Twenty a year of a removable cover for the lower side of a microwave reactor's cabinet. One shape must serve left and right. It is part of a second screen against stray 915 MHz waves, and it lets in air.

Lengths count from the frame's front, heights from the floor. The frame is 1500 long. Its flat outer faces are posts 40 wide at both ends, a sill from 100 to 180 and a beam from 1222 to 1302. The cover above starts at 1263, on the same beam.

M6 slot nuts can sit anywhere along level slots at heights 120 and 1242, and along upright slots at 20 and 1480.

A roof extract draws 600 m³/h through the cabinet. A quarter of it should enter here, low down, so that it sweeps upward past any leaking hydrogen. The cover carries only its own weight, and one person takes it off for service.

A flat sheet is enough, because the frame backs it on all four edges. It measures 1494 x 1157 and overlaps posts, sill and beam by at least 36. The 2 mm seam to the cover above lies on the beam, so it doesn't open into the cabinet.

I cut it by laser from 2 mm 5052, then brush it and leave it bare as part of the screen. A few hundredths of a millimetre of aluminium would stop the waves; the 2 mm are for handling. It weighs about 9 kg, which one person can lift.

Thirty-six 7 mm holes take M6 screws: eleven in each level row, the end ones on the posts, and seven more up each post. As the sheet is flat, it fits either side.

Eight screws would carry the sheet, but they would stand some 580 apart. The sheet could lift a little between them, and a slit longer than half a wavelength, 164 mm, lets the waves through. So the screws stand 146 apart along the sheet and 140 up it. That is only just under 164, so a soft conductive foam strip, 10 wide and 1.5 thick, closes the joint. It runs unbroken round the opening, inside the line of screws. Its conductive adhesive holds it to the frame, so the sheet stays the same for both sides. The frame must be bare under it, as anodising insulates. Undoing 36 screws for service takes a few minutes with a power driver.

Air enters by 40 slots of 40 x 7, centred 330 above the floor. Their open area is 108 cm², so 150 m³/h passes at about 4 m/s. A slot 40 long is under an eighth of the 328 mm wavelength, far too short to resonate. One large opening would need mesh.

The model, in CadQuery:

```python
"""Lower side panel.

x runs toward the back from a point 440 behind the frame's front; y is the height above the floor."""

import cadquery as cq

BAR = 40  # slot 8 profile
FLOOR_GAP = 100
FRONT = -440
BACK = 1060
FRONT_Y, BACK_Y = FRONT + BAR / 2, BACK - BAR / 2
BOTTOM_Z = FLOOR_GAP + BAR / 2
DECK_TOP = 1322
DECK_T = 20
BEAM_TOP = DECK_TOP - DECK_T
BEAM_Z = BEAM_TOP - BAR  # middle of the 40 x 80 beams under the deck
SHEET = 2
JOINT_Z = BEAM_TOP - BAR / 2  # upper slot of the beam; the screws use the one below it
# Screws under half a wavelength (164) apart all round; a conductive strip lies on the frame inside them
SIDE_SCREW_Y = [FRONT_Y + k * (BACK_Y - FRONT_Y) / 10 for k in range(11)]
POST_SCREW_Z = [BOTTOM_Z + k * (JOINT_Z - BAR - BOTTOM_Z) / 8 for k in range(1, 8)]  # between the level rows

u0, u1 = FRONT + 4, BACK - 2
v0, v1 = FLOOR_GAP + 4, BEAM_Z - 1
vent = (100, 330)
holes = [(y, z) for y in SIDE_SCREW_Y for z in (BOTTOM_Z, JOINT_Z - BAR)] + [(y, z) for y in (FRONT_Y, BACK_Y) for z in POST_SCREW_Z]

# A flat screen sheet; the vent is a field of slots far below cutoff.
result = (
    cq.Workplane("XY")
    .moveTo((u0 + u1) / 2, (v0 + v1) / 2)
    .rect(u1 - u0, v1 - v0)
    .extrude(SHEET)
    .edges("|Z")
    .fillet(2)
    .faces(">Z")
    .workplane(origin=(0, 0, 0))
    .pushPoints(holes)
    .hole(7)
    .faces(">Z")
    .workplane(origin=(*vent, 0))
    .rarray(50, 16, 5, 8)
    .slot2D(40, 7)
    .cutThruAll()
)
```
